The mouth of a toy elephant is worked by a crank, and a child's finger will be in it sooner or later. Design the link between the crank and the jaw.

- Crank end: a round eccentric, 14.4 mm across, which turns in the link through 120° and moves this end by about 4.8 mm along the link.
- Jaw end: a 3 mm pin, 39.1 mm from the eccentric's centre when the mouth is shut. It sits 13 mm behind the jaw's hinge; the lip is 30 mm in front of it.
- Room: 2.9 mm thick between its neighbours, and about 10 mm to each side of the line between the two centres. Guides in the head keep the link in its plane.

The jaw is light. The link pushes to shut the mouth, and a trapped finger should feel no more than 1 N at the lip. Quantity: 60,000 a year.

A stiff link would pass the motor's full force to the finger, and a separate spring would add parts. So the link itself is the spring: one flat acetal moulding, 2.4 mm thick, which bends many times without taking a set and runs on both pins without bushes.

Between the eyes the strip runs in six half waves, 0.8 mm thick and 13.8 mm wide overall. I estimate a rate of 0.2 N/mm. If the jaw is held while the crank makes its full 4.8 mm, the link pushes with about 1 N. At the lip that is 1 x 13/30, or 0.4 N. The gaps between the waves are 2.8 mm each, so they do not close.

The large eye has a 14.64 mm bore and the small one 3.24 mm, which gives 0.12 mm of running play a side. All of the shape lies in one plane, so the mould needs no slides.

The model, in build123d:

```python
"""Jaw link. A zigzag spring, 0.2 N a millimetre: it moves the light jaw, and gives way to a finger in the mouth."""

import math
from build123d import *

NECK_ANGLE = 16
NECK = (0, 38)
LINK_ANCHOR = (-10, 16.6)
JAW_HINGE = (-58, 26.5)
JAW_SLOPE = 23
JAW_PIN_D = 3
JAW_TAIL = (11, 7.5)
RUN = 0.12  # a side, between two mouldings that turn or slide in each other
HEAD_SHAFT = (-48, 70)
CRANK_D, CRANK_THROW, CRANK_RAISED = 14.4, 3.05, -35
LINK_T = 2.4
WAVES, WAVE_START, WAVE_PITCH, WAVE_HIGH, WAVE_T = 6, 11.5, 3.6, 6.9, 0.8


def polar(r, degrees, centre=(0, 0)):
    return centre[0] + r * math.cos(math.radians(degrees)), centre[1] + r * math.sin(math.radians(degrees))


def outline(points, grow=0.0, z=0.0):
    """A closed wire through corners (x, y) or (x, y, radius), grown outward."""
    area = sum(a[0] * b[1] - a[1] * b[0] for a, b in zip(points, [*points[1:], points[0]]))
    points, stops = points if area > 0 else points[::-1], []
    for k, p in enumerate(points):
        a, b, c = (Vector(q[0], q[1], z) for q in (points[k - 1], p, points[(k + 1) % len(points)]))
        u, v = (b - a).normalized(), (c - b).normalized()
        turn = math.atan2(u.cross(v).Z, u.dot(v))
        out = Vector(u.Y + v.Y, -u.X - v.X).normalized()
        b += out * (grow / math.cos(turn / 2))
        r = math.copysign(max(p[2] + math.copysign(1, turn) * grow, 0.2), turn) if len(p) > 2 else 0
        stops.append((b - u * (r * math.tan(turn / 2)), b - out * (r / math.cos(turn / 2) - r), b + v * (r * math.tan(turn / 2)), r))
    edges = []
    for (a, b, c, r), after in zip(stops, [*stops[1:], stops[0]]):
        edges += ([Edge.make_three_point_arc(a, b, c)] if r else []) + [Edge.make_line(c, after[0])]
    return Wire(edges)


def rectangle(x0, y0, x1, y1, r=None):
    return [(x, y, r) if r else (x, y) for x, y in ((x0, y0), (x1, y0), (x1, y1), (x0, y1))]


def spot(place, at):
    return tuple((place * Pos(*at)).position)[:2]


def about(centre, angle):
    """A turn that lifts the front."""
    return Pos(*centre) * Rot(0, 0, -angle) * Pos(-centre[0], -centre[1])


def crank_centre():
    return polar(CRANK_THROW, CRANK_RAISED, HEAD_SHAFT)


def link_ends():
    """The pins that the neck link and the jaw link reach, seen from the head."""
    return spot(about(NECK, -NECK_ANGLE), LINK_ANCHOR), spot(Pos(*JAW_HINGE) * Rot(0, 0, -JAW_SLOPE), JAW_TAIL)


def link_eyes(long, pin):
    with BuildSketch() as eyes:
        Circle(CRANK_D / 2 + 2.1)
        with Locations((long, 0)):
            Circle(pin)
    with BuildSketch() as bores:
        Circle(CRANK_D / 2 + RUN)
        with Locations((long, 0)):
            Circle(pin / 2 + RUN)
    return eyes.sketch, bores.sketch


long = math.dist(crank_centre(), link_ends()[1])
eyes, bores = link_eyes(long, JAW_PIN_D)
last = WAVE_START + WAVES * WAVE_PITCH
with BuildPart() as rod:
    with BuildSketch():
        add(eyes)
        for x0, x1 in ((0, WAVE_START), (last, long)):
            add(Face(outline(rectangle(x0, -1.2, x1, 1.2))))
        for k in range(WAVES):
            with BuildSketch(mode=Mode.PRIVATE) as wave:
                SlotOverall(2 * WAVE_HIGH, WAVE_PITCH + WAVE_T, rotation=90)
                SlotOverall(2 * (WAVE_HIGH - WAVE_T), WAVE_PITCH - WAVE_T, rotation=90, mode=Mode.SUBTRACT)
                Rectangle(10, 10, align=(Align.CENTER, Align.MAX if k % 2 else Align.MIN), mode=Mode.INTERSECT)
            add(wave.sketch.moved(Pos(WAVE_START + (k + 0.5) * WAVE_PITCH, 0)))
        add(bores, mode=Mode.SUBTRACT)
    extrude(amount=-LINK_T)

result = rod.part
```
